A seam between two aluminium links of a robot arm must be closed against room dust while one link turns on the other.
- The lower link has a flat seat from 75.4 to 79.4 mm diameter, with a 0.4 mm high step at its inner edge.
- The upper link's flat end, 80 mm outside and 75.2 mm inside, turns 1.4 mm above that seat.
- Movement: ±170° at up to 120°/s, about 80 mm/s at the seam.
- It must drag little, follow small errors in the gap and show only as a thin dark line.
- It carries no load. Bearing grease is sealed elsewhere.
- The room is dry and heated.
- 40 a year, fitted by hand.

The gap varies a little as the link turns, so something soft has to fill it. I choose foam 2 mm thick: in a 1.4 mm gap it is squeezed by 0.6 mm, or 30%, and keeps touching when the gap opens slightly.

The ring is 75.4 mm inside and 79.4 mm outside. That fills the seat, and the small step centres it while the fitter presses it down. It stays 0.3 mm inside the upper link's edge.

The sheet is self-adhesive below, so the ring stays with the lower link. A PTFE face on top lets the upper link slide with little drag. A knife plotter cuts the plain ring from the sheet, so no die is needed for 40 pieces. It must not be cut by laser: the heat would turn the PTFE face into poisonous fumes.

CAD program (build123d, mm):

```python
"""Dust ring 3."""

from types import SimpleNamespace as Sizes
from build123d import *

UNIT_17 = Sizes(size=17, ratio=100, torque=31, od=84, flange=7, pcd=74, screws=12, body=64, depth=28.5, out=20, low=-35.5,
                bore=19, shaft=24, out_d=54, out_pcd=40, out_screws=12, out_m=3, in_d=32, in_pcd=25.5, grams=(680, 200, 120))
MOTOR_38_LONG = Sizes(od=38, stack=20, inside=24, bore=17, turns=2.5, torque=0.33, grams=(95, 28))
BRAKE_36 = Sizes(od=36, long=12, bore=8, hub=14, pilot=22, pcd=29, m=2.5, grip=4.5, torque=0.3, grams=(62, 6))
ENCODER_28 = Sizes(od=28, ring=14, bore=8, pcd=22, sunk=3.7, grams=(4, 3))
SEAL = Sizes(gap=1, rebate=0.4, inside=2.3, outside=0.3, thick=2)
SMALL_MOTOR = Sizes(name="Small", motor=MOTOR_38_LONG, brake=BRAKE_36, encoder=ENCODER_28, od=43, bell=48, bell_pcd=43.5,
                    flange=(61, 45), slots=(53, 34), m=3, screw=10, lead=18.5, notch=(19.5, 21.5))
LINK_3 = Sizes(number=3, way=-1, head=48, half=42, length=141, corner=9, inner=12, outer=55, edge=5, collar=40, end=171.5, deck=123,
               box=26.5, box_top=63, box_seam=22, box_end=43, box_bevel=7, crown=13, bevel=18, tip=7, rows=((7.5, 0), (19.5, 30)),
               screws=((0, 43), (43, 0), (37, -48), (37, -96), (28, -136)),
               name="Elbow", unit=UNIT_17, seat=13.5, can=SMALL_MOTOR, teeth=(42, 28), belt=97, wide=9, face=11.5,
               nook=5.5, room=23.5, socket=30.4, ledge=5.5, cap_screw=40, cap_at=(20, 6.5))  # drive and inside


def section(*corners, plane=Plane.XZ, ease=chamfer):
    """Half section of a round piece, from corners (radius, height); a third number eases that corner."""
    with BuildSketch() as half:
        Polygon(*[corner[:2] for corner in corners], align=None)
        for radius, height, size in (corner for corner in corners if len(corner) == 3):
            ease(half.vertices().sort_by_distance((radius, height, 0))[0], size)
    return plane * half.sketch


def plain_tube(bore, outside, low, high, edge=0):
    with BuildPart() as tube:
        revolve(section((bore / 2, low), (outside / 2, low), (outside / 2, high), (bore / 2, high)), Axis.Z)
        if edge:
            chamfer(tube.edges().filter_by(GeomType.CIRCLE), edge)
    return tube.part


s = LINK_3

result = plain_tube(2 * (s.collar - SEAL.inside), 2 * (s.collar - SEAL.outside), 0, SEAL.thick)
```
